A 400 W servo motor hangs under a tensile tester's base plate, shaft upwards, and drives a layshaft 183 mm behind by toothed belt. Design the plate that carries it.

Positions count from the motor's axis, heights from its mounting face. The motor has a 60 mm square flange, a spigot 50 mm across and 3 mm high, and four M5 clearance holes on a 70 mm circle, on the diagonals. Two pillars, 25.4 mm thick, come down from the base plate at 60 mm left and right, 7 mm behind the axis. M10 screws with 28 mm washers go up through them.

The motor must shift 8 mm forwards and backwards to tension the belt. Its pulley, 38 mm across, is fitted before the plate; the teeth begin at 12 mm. Peak belt pull: 3.8 N m / 15.9 mm = 240 N. Motor: 1.8 kg. 150 a year.

The loads are small, so the plate is mainly there to hold the motor square and let it slide. It is 160 x 80 mm of S235, 6.35 mm thick. That gives the M5 threads almost eight turns and stays 5.6 mm below the pulley's teeth.

The 50 mm hole centres the motor on its spigot. It goes right through, so the plate passes over the 38 mm pulley and the pulley's hub turns freely inside it.

Two slots, 11 mm wide and 27 mm long, point towards the layshaft. They give the M10 screws a little over 8 mm each way, so the belt is tensioned by sliding the whole plate under its pillars. The plate is wide enough for the 28 mm washers.

Outline and slots are laser cut. The spigot's seat is then bored and the motor's holes are tapped in one set-up, which keeps them concentric. Zinc plating follows. Its 5 to 8 µm take up to 0.016 mm off the bore, so the seat is bored to between 50.020 and 50.035 mm and ends within H7.

The part in build123d (millimetres):

```python
"""Motor plate. z = 0 is the motor's mounting face; the motor's axis is at x = 0, y = -87, and the layshaft lies toward +y."""

from math import acos, cos, radians, sin, tan
from build123d import *

FLAT_T = 6.35
CLEAR = {3: 3.4, 4: 4.5, 5: 5.5, 6: 6.6, 8: 9, 10: 11, 12: 13.5}
UP = (0, 0, 1)
RIGHT = (1, 0, 0)
AFT = (0, 1, 0)
SIDES = (-1, 1)
MOTOR_Y = -87
MOTOR_CIRCLE = 70
MOTOR_SPIGOT = 50
MOTOR_SLOT = 27
MOTOR_PILLAR = (60, -80)


def at(x=0, y=0, z=0, way=UP):
    """A place whose z points along way: out of the face, for a screw or its hole."""
    return Location(Plane((x, y, z), x_dir=AFT if abs(way[0]) == 1 else RIGHT, z_dir=way))


def on(points, z=0, way=UP):
    return [at(x, y, z, way) for x, y in points]


def pair(w, x=0, y=0):
    return [(x + s * w / 2, y) for s in SIDES]


def ring(d, angles, x=0, y=0):
    return [(x + d / 2 * cos(radians(a)), y + d / 2 * sin(radians(a))) for a in angles]


def outline(corners, plane=Plane.XY):
    """A sketch through corners (u, v), or (u, v, radius) where they are rounded."""
    points, ends, arcs = [Vector(c[0], c[1]) for c in corners], [], []
    for k, (corner, p) in enumerate(zip(corners, points)):
        if len(corner) == 2:
            ends.append((p, p))
            continue
        a, b = (points[k - 1] - p).normalized(), (points[(k + 1) % len(points)] - p).normalized()
        half, r = acos(a.dot(b)) / 2, corner[2]
        ends.append((p + a * (r / tan(half)), p + b * (r / tan(half))))
        arcs.append(Edge.make_three_point_arc(ends[-1][0], p + (a + b).normalized() * (r / sin(half) - r), ends[-1][1]))
    lines = [Edge.make_line(ends[k - 1][1], end[0]) for k, end in enumerate(ends) if (ends[k - 1][1] - end[0]).length > 1e-6]
    face = Face(Wire.combine(lines + arcs, 1e-5)[0])
    return plane * (face if face.normal_at().Z > 0 else -face)


def block(x0, x1, y0, y1, z0, z1, r=0, mode=Mode.ADD):
    corners = [(x, y, r) if r else (x, y) for x, y in ((x0, y0), (x1, y0), (x1, y1), (x0, y1))]
    extrude(outline(corners, Plane.XY.offset(z0)), z1 - z0, mode=mode)


def boss(d, z0, z1, places=(Location(),), mode=Mode.ADD):
    with Locations(*[place * Pos(0, 0, (z0 + z1) / 2) for place in places]):
        Cylinder(d / 2, z1 - z0, mode=mode)


def drill(places, d, depth):
    boss(d, -depth, 0, places, Mode.SUBTRACT)


def slot(places, length, width, depth, angle=0):
    with BuildSketch(mode=Mode.PRIVATE) as sketch:
        SlotOverall(length, width, rotation=angle)
    extrude([place * sketch.face() for place in places], -depth, mode=Mode.SUBTRACT)


MOTOR_PILLARS = pair(2 * MOTOR_PILLAR[0], y=MOTOR_PILLAR[1])
DIAGONALS = (45, 135, 225, 315)
MOTOR_HOLES = ring(MOTOR_CIRCLE, DIAGONALS, y=MOTOR_Y)

with BuildPart() as part:
    block(-80, 80, MOTOR_Y - 40, MOTOR_Y + 40, 0, FLAT_T, 8)
    drill([at(0, MOTOR_Y, FLAT_T)], MOTOR_SPIGOT, FLAT_T)  # servo 60 spigot
    drill(on(MOTOR_HOLES, FLAT_T), 5, FLAT_T)
    slot(on(MOTOR_PILLARS, FLAT_T), MOTOR_SLOT, CLEAR[10], FLAT_T, 90)

result = part.part
```
